- Job: hold 2.0 mL of visible sample below a screw closure; single use, 10 million a year.
- Datum: the rim, which stops on the closure's flat roof (9.0 to 10.7 mm diameter). Depths run down from it.
- Closure plug: 8.55 mm, 2.5 deep; sealing band 8.8 mm at 1.7 to 2.1.
- Closure thread: single right-hand start, pitch 2, crest 10.45 mm and 0.45 wide, root 11.5, flanks 15° (load) and 40°. Its lower end is 4.0 deep; release after 1.25 turns. Skirt ends at 5.8.
- A captive ring, bore 10.3, 0.7 thick, top face at 8.6, swivels on the tube. It goes on from the closed end and rests on an 11.0 mm hole's edge; everything below passes that hole.
- Room: 15 mm diameter above the hole, 45.4 mm length.
- Pipette passage: 7 mm.
- Loads: 425 N axial through the ring when spun, 2 bar inside, 175 N clamp.
- -90 to 100 °C.

The sample must stay visible and the wall stiff at 100 °C, so I use medical polypropylene, injection moulded from a gate on the flat tip.

The 11.0 mm hole and the 2.0 mL fill settle the wall at about 0.9 mm. The tube is 44 mm long and ends in a cone that gathers the last drop.

The bore is 8.65 mm and parallel for 1.5 mm where the plug's band seals, a squeeze of 0.15 mm. A 1.4 mm deep tapered mouth leads the plug in. Below, the bore tapers so that the core can draw.

The neck's thread is 11.25 mm across, which overlaps the closure's by 0.4 mm a side. It ends 1.1 mm below the rim, to let go after 1.25 turns.

The ring turns on a 10.1 mm seat between a stepped flange and a 10.9 mm bead with a ramp below. The seat's wall has 22.9 mm² of section, so 425 N gives 19 MPa. Its corners are rounded against that load.

CAD program (CadQuery, mm):

```python
"""Tube. z runs up from the outside of the tip; the rim, the brief's datum, is at z = TUBE_L."""

from math import cos, radians, sin, tan
import cadquery as cq

TUBE_L, WALL = 44, 0.9
TIP_D, TIP_R = 3.2, 1
CONE_H, CONE_R = 3.3, 1.2
KNUCKLE_R = 3  # inside, where the spun liquid bends the wall most
BARREL_LOW_D, BARREL_D = 9.9, 10.25
BAND_D, BAND_Z = 10.35, 32.9
BEAD_D, BEAD_H, RAMP_H = 10.9, 0.5, 0.45
SEAT_D, SEAT_Z, SEAT_R = 10.1, 34.6, 0.3  # the ring's seat
STEP_D, STEP_H = 12.1, 0.4
FLANGE_D, FLANGE_T, FLANGE_Z, FLANGE_R = 13, 1.2, 35.9, 0.15
NECK_D = 10.2
BORE_LOW_D = 7.95
BORE_D, MOUTH_W, MOUTH_H = 8.65, 0.2, 1.4  # sealing bore and its lead-in
BORE_L = 1.5  # the sealing bore is parallel this far below its lead-in
ROOT_R = 0.2
THREAD_D = 11.25
PITCH = 2
THREAD_Z, THREAD_START, THREAD_TURNS = 36.4, 180, 3.25  # the neck's ridge grows out of the flange
CREST_W = 0.45
LOAD_FLANK = 15
BACK_FLANK = 40
FOOT = 0.1
RUN_OUT_R = 1.5
NECK_RUN_OUT = 55


def ridge(crest_d, root_d, turns, run_out):
    """A thread ridge, load flank down, that starts on +X at z = 0 and at its top runs out into the wall."""
    foot_r, high = root_d / 2 - FOOT, (crest_d - root_d) / 2 + FOOT
    thread = (
        cq.Workplane("XZ")
        .polyline([
            (crest_d / 2, -CREST_W / 2),
            (crest_d / 2, CREST_W / 2),
            (foot_r, CREST_W / 2 + high * tan(radians(BACK_FLANK))),
            (foot_r, -CREST_W / 2 - high * tan(radians(LOAD_FLANK))),
        ])
        .close()
        .sweep(cq.Wire.makeHelix(PITCH, PITCH * turns, crest_d / 2), isFrenet=True)
    )
    pivot_r, end = root_d / 2 - RUN_OUT_R, radians(360 * turns)
    pivot = cq.Vector(pivot_r * cos(end), pivot_r * sin(end), 0)
    end_face = thread.faces("%PLANE").faces(">Z").val()
    tail = cq.Solid.revolve(end_face, run_out, pivot, pivot + cq.Vector(0, 0, 1))
    return thread.union(cq.Workplane(obj=tail))


flange_top, seat_top, bead_z = FLANGE_Z + FLANGE_T, FLANGE_Z - STEP_H, SEAT_Z - BEAD_H
inset = WALL * tan(radians(45 / 2))
section = cq.Sketch().polygon([
    (0, 0), (TIP_D / 2, 0), (BARREL_LOW_D / 2, CONE_H), (BARREL_D / 2, BAND_Z),  # cone, barrel
    (BAND_D / 2, BAND_Z), (BAND_D / 2, bead_z - RAMP_H),  # matt band
    (BEAD_D / 2, bead_z), (BEAD_D / 2, SEAT_Z), (SEAT_D / 2, SEAT_Z), (SEAT_D / 2, seat_top),  # bead, seat
    (STEP_D / 2, seat_top), (STEP_D / 2, FLANGE_Z), (FLANGE_D / 2, FLANGE_Z), (FLANGE_D / 2, flange_top),  # flange
    (NECK_D / 2, flange_top), (NECK_D / 2, TUBE_L),  # neck
    (BORE_D / 2 + MOUTH_W, TUBE_L), (BORE_D / 2, TUBE_L - MOUTH_H),  # mouth
    (BORE_D / 2, TUBE_L - MOUTH_H - BORE_L),  # sealing bore
    (BORE_LOW_D / 2, CONE_H + inset), (TIP_D / 2 - inset, WALL), (0, WALL), (0, 0),
])
for d, z, r in [
    (TIP_D, 0, TIP_R),
    (TIP_D - 2 * inset, WALL, TIP_R),
    (BARREL_LOW_D, CONE_H, CONE_R),
    (BORE_LOW_D, CONE_H + inset, KNUCKLE_R),
    (FLANGE_D, FLANGE_Z, FLANGE_R),
    (FLANGE_D, flange_top, FLANGE_R),
    (SEAT_D, seat_top, SEAT_R),
    (SEAT_D, SEAT_Z, ROOT_R),
    (STEP_D, FLANGE_Z, ROOT_R),
    (NECK_D, flange_top, ROOT_R),
]:
    section = section.reset().vertices(cq.selectors.NearestToPointSelector((d / 2, z, 0))).fillet(r)
section = section.reset()

tube = cq.Workplane("XZ").placeSketch(section).revolve(360, (0, 0, 0), (0, 1, 0))
thread = (
    ridge(THREAD_D, NECK_D, THREAD_TURNS, NECK_RUN_OUT)
    .rotate((0, 0, 0), (0, 0, 1), THREAD_START)
    .translate((0, 0, THREAD_Z))
)

result = tube.union(thread)
```
